This is the turning output of a welding robot's wrist: it carries a 6 kg tool centred 80 mm ahead, passes up to 18 N m at 162 rpm amid spatter, and is needed 450 times a year. From the tool face inward it meets a tool with a 42 mm pilot 5 mm long, six M4 screws on a 56 mm circle from 0° and a 6 mm pin at 90°; a 70 mm seal lip at 6 mm; a 100 × 116 × 8 mm bearing from 12 to 20 mm, whose clamp ring reaches back to 17 mm and has eight M3 screws on a 90 mm circle; a gear of 45 mm bore from 22 to 30 mm, with four M3 screws on a 55 mm circle from 45°; a loose 45 mm gear up to 34 mm, then its circlip; and a 45 mm seal lip at 38 mm. A standing 39 mm sleeve runs through the middle.

Bearing, gears and both seals must run true to one another, so the flange is one piece of C45, turned from hollow bar, with the bearing seat and seal lands ground.

- The bearing's seat ends at 16.8 mm, 0.2 mm short of the clamp ring, so the screws clamp the bearing and not the flange.
- The 40 mm bore leaves 0.5 mm all round the sleeve and a neck wall of 2.5 mm. Under the circlip groove 1.25 mm remains, which only has to keep the loose gear from sliding off.
- Both seal lands start with a 27° cone that opens the lip during assembly. The front cone ends at 4 mm, before the lip's track at 6 mm. Left soft, C45 stays below 25 HRC, and grit under a lip would wear a groove in it: both lands are induction-hardened to at least 45 HRC, 1 mm deep, before they are ground. The neck's finished wall of 2.5 mm could harden right through and crack at the circlip groove, so it is hardened with the bore still at 34 mm and the wall 5.5 mm thick; bore and groove are finished afterwards.
- If the pin alone took the 18 N m, it would see 18 / 0.028 = 643 N, or 23 MPa in shear.

The part in FreeCAD (millimetres):

```python
"""Tool flange. The tool face lies at z = -100, and inward is toward +z."""

import math

import FreeCAD as App
import Part
from FreeCAD import Vector

FLANGE_OUT = 100
SLIP = 0.04  # off a pilot
FLOAT = 0.2  # the gap under a cap that clamps a bearing ring
LEAD_IN = 0.5
SEAL_LEAD_IN, SEAL_LEAD_SLOPE = {45: 3.5, 70: 4}, 0.5  # ISO 6194: off the diameter of a shaft that enters a lip; 27 degrees
THREADS = {3: 0.5, 4: 0.7}  # pitches, ISO 261
J6_CIRCLIP = {"shaft": 45, "root": 42.5, "slot": 1.85}
J6_BEARING = (100, 116, 8)
FLANGE_SEAL = (70, 85, 6)
THROAT_SEAL = (45, 55, 4)
WRIST_ROOF = -63
WRIST_TOP = -56
J6_BEARING_AT = -88
RING_PCD = 55
CLAMP_RING_PCD = 90
TOOL_PILOT, TOOL_PCD, TOOL_PIN = 42, 56, 6  # hollow flange: 42 H7, six M4, pin 6 H7
WAYS = {"+Z": Vector(0, 0, 1), "-Z": Vector(0, 0, -1)}


def polar(r, angle):
    return (r * math.cos(math.radians(angle)), r * math.sin(math.radians(angle)))


def ring(pcd, count, start=0):
    return [polar(pcd / 2, start + 360 * k / count) for k in range(count)]


def drilled(way, level, points, d, depth):
    """Cylinders that enter the face at level, whose outward normal is way."""
    return [Part.makeCylinder(d / 2, depth, Vector(x, y, level), WAYS[way] * -1) for x, y in points]


def reamed(way, level, points, d, depth):
    return drilled(way, level, points, d, depth) + drilled(way, level, points, d - 0.2, depth + 1)


def tapped(way, level, points, m, depth):
    pitch = THREADS[m]  # the tap drill goes three pitches further
    return drilled(way, level, points, m, depth) + drilled(way, level, points, round(m - pitch + 0.01, 1), depth + 3 * pitch)


def steps(z, *rows):
    """A line of (diameter, z) from z upward through rows of (diameter, z at which it ends)."""
    return [p for start, (d, end) in zip([z] + [row[1] for row in rows], rows) for p in ((d, start), (d, end))]


def seal_cone(line, end):
    """An outside line whose first (0) or last (-1) step is coned to open a seal's lip."""
    way = 1 + 2 * end
    (d, z), *rest = line[::way]
    less = SEAL_LEAD_IN[round(d)]
    return [(d - less, z), (d, z + way * less / 2 / SEAL_LEAD_SLOPE), *rest][::way]


def profile(outside, inside, edge=LEAD_IN):
    """The half section in the XZ plane, with its square outer corners chamfered."""
    points, out = [Vector(d / 2, 0, z) for d, z in outside + inside[::-1]], []
    for k, p in enumerate(points):
        a, b = points[k - 1] - p, points[(k + 1) % len(points)] - p
        c = min(edge, round(0.3 * min(a.Length, b.Length), 1))
        square = c > 0 and abs(a.dot(b)) < 1e-6 and a.cross(b).y > 0
        out += [p + a * (c / a.Length), p + b * (c / b.Length)] if square else [p]
    return out


J6_SHOULDER = J6_BEARING_AT + J6_BEARING[2]
RING_TEETH = (J6_SHOULDER + 2, J6_SHOULDER + 10)
J6_CIRCLIP_AT = WRIST_ROOF - 3
RING_SCREWS = ring(RING_PCD, 4, 45)
CLAMP_RING_LOW = J6_SHOULDER - 3

# Both seal lands are induction-hardened to at least 45 HRC, 1 mm deep, with the bore still at 34; then bore and circlip groove are finished, and the lands ground
outside = steps(-FLANGE_OUT,
                (FLANGE_SEAL[0], J6_BEARING_AT - 2.5),
                (J6_BEARING[0] + 5, J6_BEARING_AT),
                (J6_BEARING[0], CLAMP_RING_LOW - FLOAT),
                (66, RING_TEETH[0]),
                (THROAT_SEAL[0] - SLIP, WRIST_TOP - 1))
outside = seal_cone(seal_cone(outside, 0), -1)
inside = steps(-FLANGE_OUT, (TOOL_PILOT, 6 - FLANGE_OUT), (TOOL_PILOT - 2, WRIST_TOP - 1))

points = profile(outside, inside)
section = Part.Face(Part.makePolygon(points + points[:1]))
flange = section.revolve(Vector(0, 0, 0), Vector(0, 0, 1), 360)

groove_at = Vector(0, 0, J6_CIRCLIP_AT)
groove = Part.makeCylinder(J6_CIRCLIP["shaft"] / 2 + 1, J6_CIRCLIP["slot"], groove_at).cut(
    Part.makeCylinder(J6_CIRCLIP["root"] / 2, J6_CIRCLIP["slot"], groove_at))
flange = flange.cut(groove)

TOOL_PIN_AT = [polar(TOOL_PCD / 2, 90)]
TOOL_FLANGE_CUTS = (tapped("-Z", -FLANGE_OUT, ring(TOOL_PCD, 6), 4, 10)
                    + reamed("-Z", -FLANGE_OUT, TOOL_PIN_AT, TOOL_PIN, 6)
                    + tapped("+Z", RING_TEETH[0], RING_SCREWS, 3, 7)
                    + tapped("+Z", CLAMP_RING_LOW - FLOAT, ring(CLAMP_RING_PCD, 8), 3, 8.5))
for cut in TOOL_FLANGE_CUTS:
    flange = flange.cut(cut)

result = flange.removeSplitter()
Part.show(result)
```
